The head of a headset's microphone boom; 200,000 a year. x runs from the boom's end (0) to the tip.

- Boom: a gooseneck, 4.6 mm across with a 2.2 bore for two leads, entering on the axis to x 8 and fixed for good. Users bend the boom by this head, with up to 0.05 N m.
- Microphone capsule: 6 x 2.7 mm, in a soft boot 7.6 across and 3.5 long, facing the tip, front at x 27.5. The boot has to be squeezed so that it seals and stays put.
- Sound enters at the tip.
- The capsule is already soldered to its leads when it goes in, so it can't be pushed in from an end.
- A separate cover closes the head afterwards.
- It sits close to the mouth: breath, moisture, fingers.

Because the wired capsule must go in sideways, the head is a tube with a long opening underneath, from x 4.5 to 27.5. It is moulded in ABS, 10.4 mm across and 30 long.

The bore is 7.4 mm, so the 7.6 boot is squeezed by 0.1 round its upper half, and the wall is 1.5. Below the axis the straight sides of the opening stand clear of the boot, so it has to seal at its front. Two small ribs behind the capsule press it on the end wall, where a 1.6 mm port lets the sound in. At the axis they leave 3.32 mm for the 3.5 boot, which squeezes its front by about 0.2. Ribs 0.3 mm further from the tip would leave 3.62 mm and press nothing.

The gooseneck is glued into a 4.7 mm hole and meets a stop at x 8. The stop fills only the upper part of the bore, which leaves the leads free. The hole holds it over 3.7 mm, where 0.05 N m makes a pair of about 14 N.

The opening is cut 2.4 mm below the axis, so the tube keeps more than half its round and stays stiff. The tool parts along the axis, with a side core for each end's hole. A shallow window marks the top of the tip.

The model, in FreeCAD:

```python
"""Mic housing."""

from math import radians, tan
import FreeCAD as App
import Part
from FreeCAD import Vector

PLAY = 0.2
RIB_T = 1.2
BOOM_D = 4.6
BOOM_BORE = 2.2
BOOM_IN_HEAD = 8
MIC_D = 10.4
MIC_L = 30
MIC_BORE = 7.4
MIC_SEAM = -2.4
MIC_OPEN = (4.5, 27.5)
CAPSULE_H = 2.7
BOOT_T = 0.8
CAPSULE_X = MIC_OPEN[1] - BOOT_T - CAPSULE_H


def slab(x0, x1, width, z0, z1):
    return Part.makeBox(x1 - x0, width, z1 - z0, Vector(x0, -width / 2, z0))


def rectangle(x, y, z, length, width):
    dx, dy = length / 2, width / 2
    return Part.makePolygon([
        Vector(x - dx, y - dy, z),
        Vector(x + dx, y - dy, z),
        Vector(x + dx, y + dy, z),
        Vector(x - dx, y + dy, z),
        Vector(x - dx, y - dy, z),
    ])


def mic_room():
    r = MIC_BORE / 2
    arc = Part.Arc(Vector(0, -r, 0), Vector(0, 0, r), Vector(0, r, 0)).toShape()
    sides = Part.makePolygon([
        Vector(0, r, 0),
        Vector(0, r, MIC_SEAM),
        Vector(0, MIC_D, MIC_SEAM),
        Vector(0, MIC_D, -MIC_D),
        Vector(0, -MIC_D, -MIC_D),
        Vector(0, -MIC_D, MIC_SEAM),
        Vector(0, -r, MIC_SEAM),
        Vector(0, -r, 0),
    ])
    room = Part.Face(Part.Wire([arc] + sides.Edges)).extrude(Vector(MIC_L, 0, 0))

    # end walls with 1 degree of draft
    middle = sum(MIC_OPEN) / 2
    height = MIC_D + 1
    low = (MIC_OPEN[1] - MIC_OPEN[0] + 0.2) / 2
    high = low - height * tan(radians(1))
    profile = Part.makePolygon([
        Vector(middle - low, -MIC_D, -height / 2),
        Vector(middle + low, -MIC_D, -height / 2),
        Vector(middle + high, -MIC_D, height / 2),
        Vector(middle - high, -MIC_D, height / 2),
        Vector(middle - low, -MIC_D, -height / 2),
    ])
    ends = Part.Face(profile).extrude(Vector(0, 2 * MIC_D, 0))

    # ribs behind the capsule press its boot on the end wall
    rib = Part.makeLoft([
        rectangle(CAPSULE_X - 0.4, MIC_BORE / 2, MIC_SEAM, 1.1, 2.6),
        rectangle(CAPSULE_X - 0.4, MIC_BORE / 2, MIC_D / 2, 1.3, 2.8),
    ], True, True)
    stop = slab(BOOM_IN_HEAD, BOOM_IN_HEAD + RIB_T, MIC_BORE, BOOM_BORE / 2 + PLAY, MIC_D)  # the gooseneck's stop
    return room.common(ends).cut(rib).cut(rib.mirror(Vector(0, 0, 0), Vector(0, 1, 0))).cut(stop)


# the gooseneck's hole and the recess round it
hole_end = MIC_OPEN[0] + 1
hole_r = (BOOM_D + 0.1) / 2
recess_r = (BOOM_D + 1.1) / 2
gooseneck = Part.Face(Part.makePolygon([
    Vector(-1, 0, 0),
    Vector(-1, recess_r, 0),
    Vector(0.8, recess_r, 0),
    Vector(0.8, hole_r + (hole_end - 0.8) * tan(radians(0.5)), 0),
    Vector(hole_end, hole_r, 0),
    Vector(hole_end, 0, 0),
    Vector(-1, 0, 0),
])).revolve(Vector(0, 0, 0), Vector(1, 0, 0), 360)

# sound port
port = Part.makeCylinder(1.6 / 2, MIC_L + 2 - MIC_OPEN[1], Vector(MIC_OPEN[1] - 1, 0, 0), Vector(1, 0, 0))

housing = Part.makeCylinder(MIC_D / 2, MIC_L, Vector(0, 0, 0), Vector(1, 0, 0))
housing = housing.makeFillet(0.7, [e for e in housing.Edges if isinstance(e.Curve, Part.Circle)])
housing = housing.cut(mic_room())
housing = housing.cut(slab(MIC_L - 4.5, MIC_L + 1, 3, MIC_D / 2 - 0.6, MIC_D))  # window at the tip
housing = housing.cut(gooseneck).cut(port).removeSplitter()

result = housing
Part.show(result)
```
